- One plate at each end of a ring of eight UV-C tubes holds their lamp holders on the mast of a disinfection robot. 40 a year.
- Datum: the mast's axis. The mast is 30 × 30 mm.
- Tube axes: radius 100 mm, every 45 degrees from x. Each holder covers radius 83 to 113 mm, 29 mm wide, with an M3 thread at 88 mm and a 3 mm peg at 109.5 mm.
- Two brackets on the mast's ±x faces reach out to radius 67 mm, with M5 holes at 53 mm.
- One 3.5 mm lead per tube passes through, in a grommet with a 7 mm neck and a 10 mm rim.
- More leads run in the mast's ±y slots. Soft edge trim, 20 mm long with a 1.7 mm back, must guard them.
- Load: 15 N from the tubes.
- Strong 254 nm light, which should not be wasted.

Twenty-six holes in one plane, all tied to the mast's axis, make this a laser-cut plate. I choose 3.04 mm aluminium and polish it bare: it throws UV-C back into the room, where paint would absorb it.

A 232 mm disc leaves at least 2 mm outside the lamp holders. Each holder gets a 3.4 mm screw hole and a 3.2 mm hole for its peg, which keeps it from turning when a tube is twisted in.

The leads pass at radius 72.5 mm. There a 10 mm grommet rim just clears the bracket's end at 67 mm and stays well inside the holder at 83 mm.

The middle opening is 31 mm square, 0.5 mm clear of the mast on each side. On the ±y sides it widens to 34 mm over a length of 22 mm, to seat the edge trim.

Strength is ample: half the load at 100 mm gives 750 N mm over about 250 mm³, or 3 MPa.

The part in CadQuery (millimetres):

```python
"""Holder plate."""

import cadquery as cq

PLATE_T = 3.04
CLEAR = {3: 3.4, 4: 4.5, 5: 5.5, 6: 6.6, 8: 9}  # clearance holes
MAST = 30
TRIM_L = 20
TRIM_SEAT = 17
BRACKET_FOOT_HOLE = 38
FOOT_R = MAST / 2 + BRACKET_FOOT_HOLE  # the brackets' M5 screws, from the mast's axis
TUBES, TUBE_R = 8, 100
HOLDER_SCREW, HOLDER_PEG, PEG_D = -12, 9.5, 3  # from the tube's axis, outward
DISC_D = 232
LEAD_R, GROMMET_D = 72.5, 7  # where the lamp leads pass the plates


def rounded_block(length, width, radius):
    return cq.Workplane("XY").rect(length, width).extrude(PLATE_T).edges("|Z").fillet(radius)


plate = (
    cq.Workplane("XY")
    .circle(DISC_D / 2)
    .extrude(PLATE_T)
    .cut(rounded_block(MAST + 1, MAST + 1, 2))
    .cut(rounded_block(TRIM_L + 2, 2 * TRIM_SEAT, 1))  # seats of the edge trim
    .faces(">Z")
    .workplane(origin=(0, 0, PLATE_T))
    .polarArray(TUBE_R + HOLDER_SCREW, 0, 360, TUBES)
    .hole(CLEAR[3])
    .polarArray(TUBE_R + HOLDER_PEG, 0, 360, TUBES)
    .hole(PEG_D + 0.2)
    .polarArray(LEAD_R, 0, 360, TUBES)
    .hole(GROMMET_D)
    .pushPoints([(FOOT_R, 0), (-FOOT_R, 0)])
    .hole(CLEAR[5])
)

result = plate
```
